Please design the upright shaft that takes power from a gear and passes it to two toothed-belt pulleys in a drone's gearbox. It turns at 2,660 rpm.

Heights are from the underside of the lower bearing. The two bearings are 15 × 32 × 9 mm, at 0 to 9 and 164 to 173. Two pulleys with 15.03 mm bores fill 62.5 to 110.5. The gear's hub, same bore, runs from 132 to 160.5, and loose spacers fill the gaps up to the top bearing. All three wheels have 5 mm keyways in one line, for keys 5 × 5 × 18 centred at 74.5, 98.5 and 148.

Clamp the stack from the top, with nothing below 0. Each pulley takes up to 13.7 N m, and its belt pulls about 600 N sideways, in opposite directions. On one engine, the gear's teeth push it sideways with up to 800 N. Twenty a year.

The gear feeds both pulleys, so the shaft carries 27 N m between them. A solid 15 mm section sees 27,400 / 663 = 41 MPa in shear, and more beside the key seats. The opposed belts leave only a couple: 600 × 24 / 164 = 88 N at each bearing, or about 6 N m of bending. The gear's 800 N falls mostly on the upper bearing close by and bends the shaft by about 10 N m. 42CrMo4 takes that easily. The shaft is turned, its key seats are milled 3 mm deep in one line, and its bearing seats are ground.

From 9 to 62.5 mm it is 18 mm thick. The lower step rests on the bearing's inner ring and the upper one carries the pulleys. No torque passes below the pulleys, so an 11 mm bore runs up from the foot and saves about 40 g. It stops 8 mm short of the upper step.

The top ends at 172.5 mm, half a millimetre under the bearing's face. A washer on the M6 thread there clamps the stack and not the shaft.

The model, in FreeCAD:

```python
"""Centre shaft."""

from math import hypot
import FreeCAD as App
import Part
from FreeCAD import Vector

THREAD = {2: 0.4, 3: 0.5, 4: 0.7, 5: 0.8, 6: 1.0, 8: 1.25, 10: 1.5, 12: 1.75}  # metric coarse pitches
KEY = (5, 18, 4.5, 9.8)
B6002 = (15, 32, 9)
UP = Vector(0, 0, 1)
DOWN = Vector(0, 0, -1)
ARM_Z = 634
BELT_STEP = 12
WALL_H = 160
FLOOR_Z, ROOF_Z = ARM_Z - WALL_H / 2, ARM_Z + WALL_H / 2
SEAT_DEPTH = 6.5
PULLEY_L = 2 * BELT_STEP
SHAFT_D = 15
SHAFT_Z = FLOOR_Z - SEAT_DEPTH
UPPER_BEARING_Z = ROOF_Z + SEAT_DEPTH - B6002[2]
GEAR_HUB_L = 32
SHAFT_HOLLOW = 11


def hole(shape, d, depth, at, way=DOWN):
    return shape.cut(Part.makeCylinder(d / 2, depth, at, way))


def tapped(shape, d, depth, at, way=DOWN):
    """A blind thread, with its core hole two pitches deeper."""
    shape = hole(shape, d, depth, at, way)
    return hole(shape, d - THREAD[d], depth + 2 * THREAD[d], at, way)


def broken(points):
    """A closed outline in which each corner (a, b, c) is chamfered by c."""
    out = []
    for k, (a, b, *c) in enumerate(points):
        for other in (points[k - 1], points[(k + 1) % len(points)]) if c else ():
            f = c[0] / hypot(other[0] - a, other[1] - b)
            out.append((a + (other[0] - a) * f, b + (other[1] - b) * f))
        out += [] if c else [(a, b)]
    return out


def half_section(points):
    """The face that a turned piece is revolved from, through corners (radius, z)."""
    corners = [Vector(r, 0, z) for r, z in broken(points)]
    return Part.Face(Part.makePolygon(corners + corners[:1]))


def key_seat(z, key=KEY):
    x, r = key[2], key[0] / 2
    h = key[1] / 2 - r
    a, b = Vector(x, -r, z - h), Vector(x, r, z - h)
    c, d = Vector(x, r, z + h), Vector(x, -r, z + h)
    outline = Part.Wire([
        Part.Arc(a, Vector(x, 0, z - h - r), b).toShape(),
        Part.LineSegment(b, c).toShape(),
        Part.Arc(c, Vector(x, 0, z + h + r), d).toShape(),
        Part.LineSegment(d, a).toShape(),
    ])
    return Part.Face(outline)


def shaft_section(shoulder, top):
    """Takes the heights of the upper step and the top over the ground that the drone stands on, and draws from the shaft's foot at z = 0: the lower journal, a hollow waist up to the pulley's seat, and a plain length to the top."""
    r, waist, low, hollow = SHAFT_D / 2, 9, B6002[2], shoulder - SHAFT_Z - 8
    return [(SHAFT_HOLLOW / 2, 0), (r, 0, 0.5), (r, low), (waist, low), (waist, shoulder - SHAFT_Z), (r, shoulder - SHAFT_Z), (r, top - SHAFT_Z, 0.5), (0, top - SHAFT_Z), (0, hollow), (SHAFT_HOLLOW / 2, hollow)]


CLAMP_GAP = 0.5
CENTRE_SHAFT = shaft_section(ARM_Z - PULLEY_L, UPPER_BEARING_Z + B6002[2] - CLAMP_GAP)
GEAR_KEY_Z = UPPER_BEARING_Z - GEAR_HUB_L / 2
CENTRE_KEYS = (ARM_Z - BELT_STEP, ARM_Z + BELT_STEP, GEAR_KEY_Z)
section = CENTRE_SHAFT
keys = CENTRE_KEYS

shaft = half_section(section).revolve(Vector(0, 0, 0), UP, 360)
for z in keys:
    shaft = shaft.cut(key_seat(z - SHAFT_Z).extrude(Vector(KEY[0], 0, 0)))
shaft = tapped(shaft, 6, 13, Vector(0, 0, section[7][1]))

result = shaft
Part.show(result)
```
